150 a year: a fixed axle for the twin steered wheels at the back of a glazing robot.

It passes through a steel leg 60 mm wide with a 35 mm bore, and sticks out equally on both sides. Each wheel brings its own ball bearings. Their inner rings and spacers form a stack of 35 mm bore that starts at the leg's face, 30 mm from the middle, and ends at 140 mm. The wheel's centre is at 110 mm. Both stacks must be clamped against the leg, and a wheel must come off with one ordinary spanner.

The wheels share up to 7 kN, but on uneven ground one may carry all of it. Water and mud are normal, and the axle should still slide out after years.

One wheel with 7 kN, 80 mm outside the leg's face, bends the axle with 560 N m. A 35 mm bar sees 133 MPa there. I turn it from 42CrMo4, which leaves a wide margin for kerbs and potholes, and zinc-plate it so that it doesn't rust into the leg.

It is a plain bar without shoulders. The leg and the ring stacks already fix every position along it, and it can be pushed out from either side. The diameter is 0.04 mm under size for an easy sliding fit.

At 278 mm it ends 1 mm short of the stacks on each side. An end plate under an M10 screw therefore presses on the rings and not on the axle. The threads are 30 mm deep and stay far from the loaded section. Chamfers of 1 mm lead it in.

With nothing to keep it from turning in the leg, the round bar could spin along with the screw that is being undone, and a second spanner would then have to hold the screw at the far end. So it has a level cross hole in the middle of its length, for an M10 x 80 bolt with a lock nut through the front and back of the leg, and a wheel comes off with one spanner. I ask the leg's designer for a 10.5 mm hole in each of those two walls, level with the axle's centre. Only that bolt and one end plate have to come off before the axle is pushed out.

The cross hole is 13 mm wide. Before the second wheel is on, the first end screw draws the axle up to 1 mm along, until it meets its end plate. A 10.5 mm hole would stop it after 0.5 mm and put the screw's whole pull on the bolt. In the middle of the leg the bending is only half of that at its face, and a level hole lies in the least strained layer, so the bar sees about 75 MPa there.

The model, in CadQuery:

```python
"""Rear axle."""

import cadquery as cq

REAR_AXLE_D = 35
REAR_AXLE_HALF = 140
PIN_HOLE_DEEP = 30
AXLE_CROSS_HOLE = 13  # leaves an M10 bolt free of the end screws' pull

half = REAR_AXLE_HALF - 1
axle = (
    cq.Workplane("XY")
    .circle((REAR_AXLE_D - 0.04) / 2)
    .extrude(half, both=True)
    .faces("<Z or >Z")
    .edges()
    .chamfer(1)
)
pin_hole = cq.Workplane("XY", origin=(0, 0, half - PIN_HOLE_DEEP)).circle(10 / 2).extrude(PIN_HOLE_DEEP)
axle = axle.cut(pin_hole).cut(pin_hole.mirror("XY"))

# level; its bolt keeps the axle from turning in the leg
cross_hole = cq.Workplane("YZ").circle(AXLE_CROSS_HOLE / 2).extrude(REAR_AXLE_D, both=True)
axle = axle.cut(cross_hole)

result = axle
```
